This is the tubular body of a 55 mm square servo motor. It grips the wound steel core and carries about 90 W to the outside, at up to 105 °C. Measured from its front face, the core is 49.1 ±0.04 mm across and runs from 23 to 74 mm; it must not turn under 2.82 N m, and has a 2.1 mm notch at bottom centre for setting its angle. Once in, it is potted in epoxy, which bonds to the bores from 12 to 23 mm and from 74 to 89 mm. A flange enters the front with a 48 mm spigot, and a ring enters the rear face, at 94 mm, with a 50 mm one, both 4.5 mm long. M3 screws arrive in front at (±14, ±23.6) and behind at (±17.5, -22.6) and (±22.6, 17.5) from the axis, y up. Each end is clocked by a 2 mm dowel, at (9, -25.1) in front and (23.8, -13.3) behind. M5 cap screws on a 63 mm circle, and their key, need 35 mm of free length behind the flange. We build 4,000 a year.

The section is the same all along and the bore must be true, so I saw the piece from a 6063-T6 extrusion, which has no draft and conducts heat well. The bores are turned in one chucking to keep them in line: 48 mm in front, 49 H6 for the core, 50 mm behind. The step at 23 mm is the core's stop.

The core sits 0.044 to 0.14 mm tight at 20 °C. Heated to 200 °C, the bore grows 0.2 mm and the core drops in. A reamed 2 mm hole through the floor at 71 mm takes a pin for the core's notch. At 105 °C the aluminium outgrows the steel by about 0.047 mm, so the loosest core can lose its whole grip. Bar the notch's 0.1 mm of play, the pin then keeps it from turning: 2.82 N m is 118 N at 24 mm from the axis, or 37 MPa of shear in the pin. The resin takes up that play: on its 3,700 mm² of bond to the bores, 118 N is 0.03 MPa, and epoxy holds several. The heat still gets out: 90 W across 7,850 mm² of air 0.0015 mm thick costs under 1 K.

Four scallops, 41 mm long with a 7 mm radius, clear the M5 heads and leave 2.4 mm of wall over the core. At the middle of each side it is 3 mm. The M3 threads lie in the thicker metal toward the corners, 7.5 mm deep in front and 8 mm behind. Two shallow grooves run along each flank.

The model, in CadQuery:

```python
"""Stator housing."""

from math import radians, tan
import cadquery as cq

FRAME = 55
CORNER_R = 4.5
HALF = FRAME / 2
FLANGE_L = 9
HOUSING_L = 94
HOUSING_AT = FLANGE_L                                # stations behind the mounting face
SCALLOP_L, SCALLOP_EDGE, SCALLOP_R = 41, 17, 7
GROOVE_PITCH, GROOVE_W, GROOVE_FLOOR, GROOVE_DEPTH = 18, 5, 3.4, 1.2
SCREW_OUT = 22.6
SCREW_IN = 17.5
COVER_SCREWS = [(SCREW_IN, SCREW_OUT), (-SCREW_IN, SCREW_OUT), (-SCREW_OUT, -SCREW_IN), (SCREW_OUT, -SCREW_IN)]
LEAD_IN = 0.5
SMALL_SPIGOT = 48
LARGE_SPIGOT = 50
PITCH = {2.5: 0.45, 3: 0.5, 4: 0.7}
DRILL_POINT = 140
TIE_SCREWS = [(x, -y) for x, y in COVER_SCREWS]
FLANGE_SCREWS = [(14 * i, 23.6 * j) for i, j in ((1, 1), (-1, 1), (-1, -1), (1, -1))]
FLANGE_TAP = 7.5
TIE_TAP = 8
DOWEL_D = 2
DOWEL_DEPTH = 3.5
DOWEL_OUT = 23.8
DOWEL_Y = -13.3
FRONT_DOWEL, MIDDLE_DOWEL = (9, -25.1), (DOWEL_OUT, DOWEL_Y)
STATOR_OD = 49
LAMINATION_T = 0.5
LAMINATIONS = 102
STATOR_AT = 32
STACK_L = LAMINATION_T * LAMINATIONS
STATOR_PIN_L = 4
STATOR_PIN_AT = STATOR_AT + STACK_L - 3


def turned(outline):
    """Radius and height, revolved about Z."""
    return cq.Workplane("XZ").polyline(outline).close().revolve(360, (0, 0, 0), (0, 1, 0))


def tap_drill(d):
    return d - PITCH[d]


def drilled_depth(d, depth):
    return depth + 1.6 * PITCH[d]


def point_length(d):
    return d / 2 / tan(radians(DRILL_POINT / 2))


def tapped_hole(d, depth):
    """A blind thread from z = 0 downward, with the tap drill's run-out and point."""
    core, bottom = tap_drill(d), drilled_depth(d, depth)
    return turned([(0, 0), (d / 2, 0), (d / 2, -depth), (core / 2, -depth), (core / 2, -bottom), (0, -bottom - point_length(core))])


def dowel_hole():
    """Reamed 2 H7 from z = 0 downward, with a lead-in."""
    r, bottom = DOWEL_D / 2, DOWEL_DEPTH + 0.6
    return turned([(0, 0), (r + 0.3, 0), (r, -0.3), (r, -DOWEL_DEPTH), (r - 0.05, -DOWEL_DEPTH), (r - 0.05, -bottom), (0, -bottom - point_length(DOWEL_D))])


def cut_rear(body, hole, spots):
    for x, y in spots:
        body = body.cut(hole.translate((x, y, HOUSING_L)))
    return body


def cut_front(body, hole, spots):
    upward = hole.rotate((0, 0, 0), (1, 0, 0), 180)
    for x, y in spots:
        body = body.cut(upward.translate((x, y, 0)))
    return body


def mouth(d, z, way):
    """The lead-in of a bore that starts at z and runs that way."""
    return [(d / 2 + LEAD_IN, z), (d / 2, z + way * LEAD_IN)]


SEAT_Z, STATOR_PIN_Z = STATOR_AT - HOUSING_AT, STATOR_PIN_AT - HOUSING_AT
HOUSING_BORE = [                                     # from the rear to the front
    *mouth(LARGE_SPIGOT, HOUSING_L, -1), (LARGE_SPIGOT / 2, SEAT_Z + STACK_L + 2), (STATOR_OD / 2, SEAT_Z + STACK_L + 1),
    (STATOR_OD / 2, SEAT_Z), (SMALL_SPIGOT / 2, SEAT_Z), *mouth(SMALL_SPIGOT, 0, 1)[::-1],
]


def housing_profile():
    """Sharp corners (x, y) of the extruded section."""
    side = [(HALF, -HALF)]
    for y in (-GROOVE_PITCH / 2, GROOVE_PITCH / 2):
        side += [(HALF, y - GROOVE_W / 2), (HALF - GROOVE_DEPTH, y - GROOVE_FLOOR / 2), (HALF - GROOVE_DEPTH, y + GROOVE_FLOOR / 2), (HALF, y + GROOVE_W / 2)]
    side.append((HALF, HALF))
    return side + [(-x, -y) for x, y in side]


# Extruded section: groove floors, groove edges, then the frame's corners
housing = (
    cq.Workplane("XY")
    .polyline(housing_profile()).close()
    .extrude(HOUSING_L)
    .edges("|Z and (not (>X or <X))").fillet(0.8)
    .edges("|Z and (>X or <X) and (not (>Y or <Y))").fillet(0.5)
    .edges("|Z and (>X or <X) and (>Y or <Y)").fillet(CORNER_R)
)
housing = housing.cut(turned([(0, 0), (0, HOUSING_L), *HOUSING_BORE]))

# Corner scallops
scallop = (
    cq.Workplane("XY")
    .box(4 * SCALLOP_R, 4 * SCALLOP_R, SCALLOP_L, centered=(True, True, False))
    .edges("|Z").fillet(SCALLOP_R)
)
scallop_at = SCALLOP_EDGE + 2 * SCALLOP_R
for i, j in ((1, 1), (-1, 1), (-1, -1), (1, -1)):
    housing = housing.cut(scallop.translate((i * scallop_at, j * scallop_at, 0)))

# Screw and dowel holes
housing = cut_front(housing, tapped_hole(3, FLANGE_TAP), FLANGE_SCREWS)
housing = cut_rear(housing, tapped_hole(3, TIE_TAP), TIE_SCREWS)
housing = cut_front(housing, dowel_hole(), [FRONT_DOWEL])
housing = cut_rear(housing, dowel_hole(), [MIDDLE_DOWEL])

# Stator pin
housing = (
    housing.copyWorkplane(cq.Workplane("XZ", origin=(0, -HALF, STATOR_PIN_Z)))
    .pushPoints([(0, 0)])
    .cskHole(DOWEL_D, DOWEL_D + 0.6, 90, depth=STATOR_PIN_L)
)

result = housing
```
